Design the side pin of a universal joint's cross: 3,000 a year, two to a joint.

Lengths start at the flat on a crossing pin, which this one is pressed against. From there to 3.9 mm it sits in a hardened block, in a 4.94 mm bore with a 0.1 mm break at its mouth, and must not rock or turn. The crossing pin's own bore opens the first 0.9 mm of this seat, on the two sides that face that pin's ends. From 3.95 to 8.7 mm a hardened bush with a 5 mm bore swings on it, oiled. The pin has to end inside the bush.

The load is up to 2,190 N sideways, reversing, centred 5.9 mm from the flat.

A soft steel wire, 2.4 mm thick, is passed along the pin's axis from end to end of the joint. Its ends are then spread by punches to keep the pins from walking out, and the spread end must lie within the pin. Splash and dirt reach the outer end.

This pin is both a journal and a tube for the wire. It is 16MnCr5, drilled and parted from bright bar, case-hardened and ground centreless.

At 4.97 mm it is 0.03 mm tight in the block and has 0.03 mm of play in the loose bush, which leaves 0.022 mm once the bush is pressed into its yoke. The seat is short, so the firm fit and the square inner face on the crossing pin's flat have to resist rocking together, with no margin at full load. The pin is 8.4 mm long, 0.3 mm short of the bush's end.

A 2.5 mm hole passes the wire with 0.1 mm of play and leaves a 1.2 mm wall. Bending at the block's mouth is then 2,190 × 2.1 / 11.3, about 410 MPa, which the hardened steel can carry.

The outer end is countersunk at 90 degrees to 4 mm, so the wire's head spreads below the face. Both ends have a 20 degree nose; the inner one enters the bore cleanly.

CAD program (OpenSCAD, mm):

```openscad
// Half pin. Along Z, from its seat at z = 0 to its countersunk end.

$fn = 96;

JOURNAL_PLAY = 0.03; // pressing the bush in takes 0.008 of it
LEAD_ANGLE = 20; // of the noses of bushes and pins, which enter their seats without shaving them
BUSH_BORE = 5;
PIN_D = BUSH_BORE - JOURNAL_PLAY;
PIN_END = 10; // from the joint's centre
PIN_LEAD = 0.5;
FLATS = 3.2; // across the long pin's two seats for the half pins
RIVET_HOLE = 2.5;
COUNTERSINK_D = 4;
HALF_PIN_LENGTH = PIN_END - FLATS / 2;
LEAD_TAPER = tan(LEAD_ANGLE);
eps = 0.01;

module pin() {
    difference() {
        rotate_extrude()
            polygon([
                [0, 0],
                [PIN_D / 2 - PIN_LEAD * LEAD_TAPER, 0],
                [PIN_D / 2, PIN_LEAD],
                [PIN_D / 2, HALF_PIN_LENGTH - PIN_LEAD],
                [PIN_D / 2 - PIN_LEAD * LEAD_TAPER, HALF_PIN_LENGTH],
                [0, HALF_PIN_LENGTH],
            ]);
        translate([0, 0, -eps])
            cylinder(h = HALF_PIN_LENGTH + 2 * eps, d = RIVET_HOLE);
        // 90 degree countersink
        translate([0, 0, HALF_PIN_LENGTH - COUNTERSINK_D / 2])
            cylinder(h = COUNTERSINK_D / 2 + eps, r1 = 0, r2 = COUNTERSINK_D / 2 + eps);
    }
}

pin();
```
